In a carton gripper, one jaw stands still. This part hangs it from the frame and carries the cylinder that pulls the other jaw in. Datum: midway between the beams, level with their undersides; y runs across the beams, z up.

- Two beams, 40 mm wide, at y = ±105, each with a slot for M8 nuts underneath.
- The jaw plate lies flat on the outer side, top edge at z = −31. Its M8 screws pass at y = ±146, z = −49 and −95.
- A hose clamp outside that plate has M5 screws at y = ±14, z = −49.
- The cylinder is 76 mm square, on an axis at z = −72.5, with M8 threads at ±28.25 mm in its rear face. That face must lie 31 mm inside the jaw plate.
- Clamping force: 1,650 N, centred on the jaw at z = −330.
- Cartons may rise to z = −176.
- Light weight counts. One per gripper, 300 a year.

One bar of 6061-T6, milled and black anodised, takes all these joints: 340 mm long, 50 thick and 115 high at its ends. It stops 61 mm above the highest carton. Between y = ±80 its top lies 30 mm lower, as only the ends meet the beams.

The jaw pushes out 258 mm below the cylinder's pull, so the bar tries to tip with 1,650 × 0.258 = 426 N m. Two screws per beam, 28 mm apart along it, resist that; the harder loaded pair takes about 5 kN each. They come up through deep counterbores that leave 49 mm of grip.

A notch 82 mm wide and 19 deep lets the cylinder in to its 31 mm. Its four screws enter from the outside, with their heads sunk 10 mm so that the jaw plate lies flat. Bending at that weakened section is only about 11 MPa.

Plate and hose clamp screw into blind threads, M8 x 16 and M5 x 14 deep.

The part in FreeCAD (millimetres):

```python
"""Fixed jaw bar. Here z = 0 lies 75 above the beams' undersides, and the jaw plate's side looks toward -x."""

import FreeCAD as App
import Part
from FreeCAD import Vector

PITCH = {5: 0.8, 8: 1.25}
TAP_DRILL = {5: 4.2, 8: 6.8}
CLEAR = {8: 9}


def corners(x, y):
    return [(x, y), (-x, y), (-x, -y), (x, -y)]


def cuboid(xs, ys, zs):
    return Part.makeBox(xs[1] - xs[0], ys[1] - ys[0], zs[1] - zs[0], Vector(xs[0], ys[0], zs[0]))


def sink(profile, spots, on):
    """Holes into a face, whose normal points out of the metal; the profile is (diameter, depth) of each step."""
    inward = on.Rotation.multVec(Vector(0, 0, -1))
    holes = []
    for x, y in spots:
        start = on.multVec(Vector(x, y, 0))
        wide, narrow = [Part.makeCylinder(d / 2, depth, start, inward) for d, depth in profile]
        holes.append(wide.fuse(narrow))
    return holes


def counterbored(m, d, recess, depth, spots, on):
    return sink([(d, recess), (CLEAR[m], depth)], spots, on)


def tapped(m, depth, spots, on):
    """Threads are plain; a blind one is drilled three pitches deeper."""
    return sink([(m, depth), (TAP_DRILL[m], depth + 3 * PITCH[m])], spots, on)


def under(z):
    """A face that looks down; its x is the piece's, its y the opposite."""
    return App.Placement(Vector(0, 0, z), App.Rotation(Vector(1, 0, 0), 180))


MOUNT_T = 15
BEAM_W = 40
BEAM_H = 60
BEAM_Y = 105
BEAM_SOLE = -MOUNT_T - BEAM_H
CARRIAGE_H = 30
BAR_T, BAR_L, BAR_H = 50, 340, 85
BAR_TOP = BEAM_SOLE - CARRIAGE_H
PLATE_TOP = BAR_TOP - 1
SLOT_ROWS = (-18, -64)
SLOT_COLUMNS = (14, 90, 118, 146)
PLATE_SCREWS = [(way * SLOT_COLUMNS[-1], row) for way in (1, -1) for row in SLOT_ROWS]
BLOCK_SCREWS = [(way * SLOT_COLUMNS[0], SLOT_ROWS[0]) for way in (1, -1)]
LOCK_L, BAR_NOTCH_W = 38, 82  # the cylinder's rod lock, which a notch in each bar makes room for
BAR_NOTCH = LOCK_L / 2
CYLINDER_Z = BAR_TOP - BAR_H / 2
CYLINDER_BOLTS = corners(28.25, 28.25)


def bar_face(way):
    """The face of a jaw bar that carries the plate, with its origin at the middle of the plate's top edge."""
    turn = App.Rotation(Vector(0, way, 0), Vector(0, 0, 1), Vector(way, 0, 0), "ZXY")
    return App.Placement(Vector(way * BAR_T / 2, 0, PLATE_TOP), turn)


CYLINDER_ROW, BAR_SOLE = CYLINDER_Z - PLATE_TOP, BAR_TOP - BAR_H
FIXED_BAR_BOLTS = [(x, y) for x in (-14, 14) for y in (-BEAM_Y, BEAM_Y)]
FIXED_BAR_GRIP = 49


def bar_notch():
    """In the face of a jaw bar that looks away from its plate."""
    return cuboid((BAR_T / 2 - BAR_NOTCH, BAR_T / 2), (-BAR_NOTCH_W / 2, BAR_NOTCH_W / 2), (BAR_SOLE - 1, BEAM_SOLE))


bar = cuboid((-BAR_T / 2, BAR_T / 2), (-BAR_L / 2, BAR_L / 2), (BAR_SOLE, BEAM_SOLE))
bar = bar.cut(cuboid((-BAR_T / 2, BAR_T / 2), (BEAM_W / 2 + 5 - BEAM_Y, BEAM_Y - BEAM_W / 2 - 5), (BAR_TOP, BEAM_SOLE)))
bar = bar.cut(bar_notch())

holes = counterbored(8, 15, BEAM_SOLE - BAR_SOLE - FIXED_BAR_GRIP, BEAM_SOLE - BAR_SOLE, FIXED_BAR_BOLTS, under(BAR_SOLE))
holes += counterbored(8, 15, 10, BAR_T, [(x, CYLINDER_ROW + y) for x, y in CYLINDER_BOLTS], bar_face(-1))
holes += tapped(8, 16, PLATE_SCREWS, bar_face(-1))
holes += tapped(5, 14, BLOCK_SCREWS, bar_face(-1))

result = bar.cut(holes).removeSplitter()
Part.show(result)
```
